Behind the front panel of a die bonder's cabinet, a crosspiece is needed between two upright 30 mm square steel tubes that stand 1626 mm apart. The panel is 2 mm sheet, has its back in line with the front faces of the uprights and has holes for M5 screws, put in from the front, at 241 and 706 mm to either side of the middle; it must stay flat along this line, since the cabinet keeps laser light in. Its folded ledge carries the closed hood, which presses down with up to about 90 N: 41 N of its own and 50 N from the operator's hand. The machine stands in a cleanroom, and 12 are built a year.

The panel needs a straight, stiff line to be screwed to, and the uprights already give the size: a 30 mm square tube between them lies flush with their faces. It is mild steel, sawn to 1626 mm, so that it can be welded to the uprights and painted with them.

With a 4 mm wall and welded ends, even the whole 90 N at mid-span bends it only 90 x 1626³ / (192 x 210 000 x 42 500) = 0.2 mm.

The wall is also thick enough for threads. Nobody can hold a nut inside a closed tube, so four M5 holes are tapped straight into the front wall, at ±241 and ±706 mm. At a pitch of 0.8 mm, 4 mm gives five turns. The other three sides stay plain.

CAD program (build123d, mm):

```python
"""Ledge rail."""

import itertools
from build123d import *

UP = (0, 0, 1)
DOWN = (0, 0, -1)
REAR = (1, 0, 0)
LEFT = (0, 1, 0)


def pm(half, middle=0):
    return (middle - half, middle + half)


def grid(*values):
    """Every combination of the given x, y and z."""
    return list(itertools.product(*(v if isinstance(v, (tuple, list)) else (v,) for v in values)))


HALF_WIDTH = 845
SHEET = 2
INNER_Y = HALF_WIDTH - SHEET
POST = 30
POST_WALL = 4
POST_Y = INNER_Y - POST / 2
APRON_SCREW_Y = (-706, -241, 241, 706)
TUBE_CORNER = 1.5  # outer radius of hollow sections, in walls
CUT = Mode.SUBTRACT


def span(size):
    return tuple(sorted(size)) if isinstance(size, tuple) else pm(size / 2)


def sketch_plane(along, at):
    return {"x": (Plane.YZ.offset(at), REAR), "y": (Plane.XZ.offset(-at), LEFT), "z": (Plane.XY.offset(at), UP)}[along]


def draw(sketch, corners):
    """Sketches an outline; a corner's third number is its radius."""
    Polygon(*[c[:2] for c in corners], align=None)
    for c in corners:
        if len(c) > 2 and c[2] > 0:
            fillet(sketch.vertices().sort_by_distance((c[0], c[1], 0))[0], c[2])


def prism(corners, size, along="z", mode=Mode.ADD):
    """Extrudes an outline."""
    start, end = span(size)
    plane, way = sketch_plane(along, start)
    with BuildSketch(plane) as outline:
        draw(outline, corners)
    extrude(outline.sketch, end - start, dir=way, mode=mode)


def pad(x, y, z, r=0, along="z", mode=Mode.ADD):
    """Extrudes a rectangle with corners of radius r."""
    sizes = {"x": x, "y": y, "z": z}
    length = sizes.pop(along)
    (u0, u1), (v0, v1) = map(span, sizes.values())
    prism([(u0, v0, r), (u1, v0, r), (u1, v1, r), (u0, v1, r)], length, along, mode)


def pocket(x, y, z, r=0, along="z"):
    pad(x, y, z, r, along, CUT)


def tube(x, y, z, wall, along):
    pad(x, y, z, TUBE_CORNER * wall, along)
    inside = [s if axis == along else (span(s)[0] + wall, span(s)[1] - wall) for axis, s in zip("xyz", (x, y, z))]
    pocket(*inside, wall / 2, along)


def bosses(d, points, length, way=UP, mode=Mode.ADD):
    with Locations(*[Plane(p, z_dir=way).location for p in points]):
        Cylinder(d / 2, length, align=(Align.CENTER, Align.CENTER, Align.MIN), mode=mode)


def holes(d, points, depth, way=DOWN):
    bosses(d, points, depth, way, CUT)


def cross_rail():
    tube(POST, 2 * POST_Y - POST, POST, POST_WALL, "y")


with BuildPart() as part:
    cross_rail()
    holes(5, grid(-POST / 2, APRON_SCREW_Y, 0), POST_WALL, REAR)

result = part.part
```
